Inside a soldering robot's head, one piece rides on a vertical guide, is driven by a ball screw, and carries the turning shaft of the iron. Datum: the shaft's axis at mid-height; x right, y back.

- Guide block: face at y = 21, M3 threads on 20 x 20 mm about x = 0.
- Ball nut from below at (24, -24): 24 mm pilot, four M4 screws at (±8, ±13.9) from its centre.
- Shaft: two bearings 19 mm across, together 12 mm high, put in from above and clamped by a cap with three M3 screws on a 13.5 mm radius.
- A sensor flag screws to a rear face at y = 3, with M3 at x = -21, z = ±3.6.
- A fixed motor fills x = -40 to 2, y = -63 to -21; the slider runs down past it. The housing's walls are at x = ±40.8.
- Worst load: the screw pushes with 300 N while the shaft is blocked.

Guide, screw and shaft must stay parallel, so their seats belong in one piece. It is milled from 6061-T6, with the bores and shelf cut from both ends and the guide's holes in a third set-up, then anodised.

A 14 mm shelf carries nut and bearings. A face plate 7 mm thick and 30 mm high spreads the load over the guide block. The blocked shaft both bends and twists the shelf with 300 N x 24 mm = 7.2 N m; beside the bearing bore that gives about 10 MPa of each.

The shelf's outline steps round the motor, leaving 5 mm at its side and 3 mm behind it. A small arm at the left carries the flag.

The bearing seat is 11.8 mm deep, so the pair stands 0.2 mm proud and the cap clamps the rings, not the shelf. Below it, a 15 mm hole leaves a ledge for the outer ring.

The model, in FreeCAD:

```python
"""Slider."""

import math

import FreeCAD as App
import Part
from FreeCAD import Vector

UP = Vector(0, 0, 1)
DOWN = Vector(0, 0, -1)
REAR = Vector(0, 1, 0)
SIDES = (-1, 1)
PITCH = {3: 0.5, 4: 0.7, 5: 0.8, 6: 1, 8: 1.25}
CLEAR = {3: 3.4, 4: 4.5, 5: 5.5, 6: 6.6}
LEAD_IN = 0.5
TROUGH_W = -18
COVER_TOP = 27
BLOCK_H = 13
BLOCK_HOLES = 20
LEG_TOP = 37
FLAG_HOLES = [(9, s * 3.6) for s in SIDES]
BEAM_FRONT = 314
X_SEAT = BEAM_FRONT + COVER_TOP
HEAD_Y = 262
BACK_T = 8
BACK_REAR = X_SEAT - LEG_TOP - HEAD_Y
BACK_Y = BACK_REAR - BACK_T
SHELF_T = 14
PROUD = 0.2
SLIDER_T = 7
SCREW_AT = (24, -24)
NUT_HOLES = [(16 * math.sin(math.radians(a)), 16 * math.cos(math.radians(a))) for a in (30, 150, 210, 330)]
RETAINER_R = 13.5
RETAINERS = [(RETAINER_R * math.cos(math.radians(a)), RETAINER_R * math.sin(math.radians(a))) for a in (30, 190, 290)]
Z_SENSOR_X = -30


def level(points, z):
    return [Vector(x, y, z) for x, y in points]


def facing(points, y):
    return [Vector(x, y, z) for x, z in points]


def square(size, x=0, y=0):
    return [(x + a * size / 2, y + b * size / 2) for a in SIDES for b in SIDES]


def about(centre, points):
    return [(centre[0] + x, centre[1] + y) for x, y in points]


def drill(body, way, points, d, depth):
    return body.cut([Part.makeCylinder(d / 2, depth, p, -way) for p in points])


def tap(body, way, points, m, depth):
    """Blind thread, with the core hole three pitches deeper."""
    body = drill(body, way, points, m, depth)
    return drill(body, way, points, round(m - PITCH[m], 1), depth + 3 * PITCH[m])


def countersink(body, way, points, d, mouth):
    return body.cut([Part.makeCone(mouth / 2, d / 2, (mouth - d) / 2, p, -way) for p in points])


def seat(body, way, points, d, depth):
    """A fitting bore with its lead-in."""
    body = drill(body, way, points, d, depth)
    return countersink(body, way, points, d, d + 2 * LEAD_IN)


SLIDER_REAR = BACK_Y - BLOCK_H
SLIDER_FLAG_Y = BACK_Y - (BLOCK_H - TROUGH_W)

face = SLIDER_REAR - SLIDER_T

outline = [(-18, SLIDER_REAR), (-18, face), (-12, face), (-12, SLIDER_FLAG_Y), (-33, SLIDER_FLAG_Y), (-33, -7), (-18, -7), (-18, -18), (7, -18), (7, -44), (39, -44), (39, -4), (18, face - 4), (18, SLIDER_REAR)]
corners = level(outline, -SHELF_T / 2)
shelf = Part.Face(Part.makePolygon(corners + corners[:1])).extrude(Vector(0, 0, SHELF_T))
uprights = [e for e in shelf.Edges if e.BoundBox.ZLength > SHELF_T / 2]
shelf = shelf.makeFillet(3.5, [e for e in uprights if e.CenterOfMass.y < face - 1 or abs(e.CenterOfMass.x) < 13])

plate = Part.makeBox(36, SLIDER_T, 30, Vector(-18, face, -15))
slider = shelf.fuse(plate).removeSplitter()

slider = drill(slider, UP, [Vector(0, 0, SHELF_T / 2)], 15, SHELF_T)
slider = seat(slider, UP, [Vector(0, 0, SHELF_T / 2)], 19, 12 - PROUD)  # two 698
slider = seat(slider, DOWN, level([SCREW_AT], -SHELF_T / 2), 24, SHELF_T)  # the ball nut's pilot
slider = drill(slider, UP, level(about(SCREW_AT, NUT_HOLES), SHELF_T / 2), 4, SHELF_T)
slider = tap(slider, UP, level(RETAINERS, SHELF_T / 2), 3, 7)
slider = drill(slider, REAR, facing(square(BLOCK_HOLES), SLIDER_REAR), CLEAR[3], SLIDER_T)
slider = tap(slider, REAR, facing(about((Z_SENSOR_X, 0), FLAG_HOLES), SLIDER_FLAG_Y), 3, 6)

result = slider.removeSplitter()
Part.show(result)
```
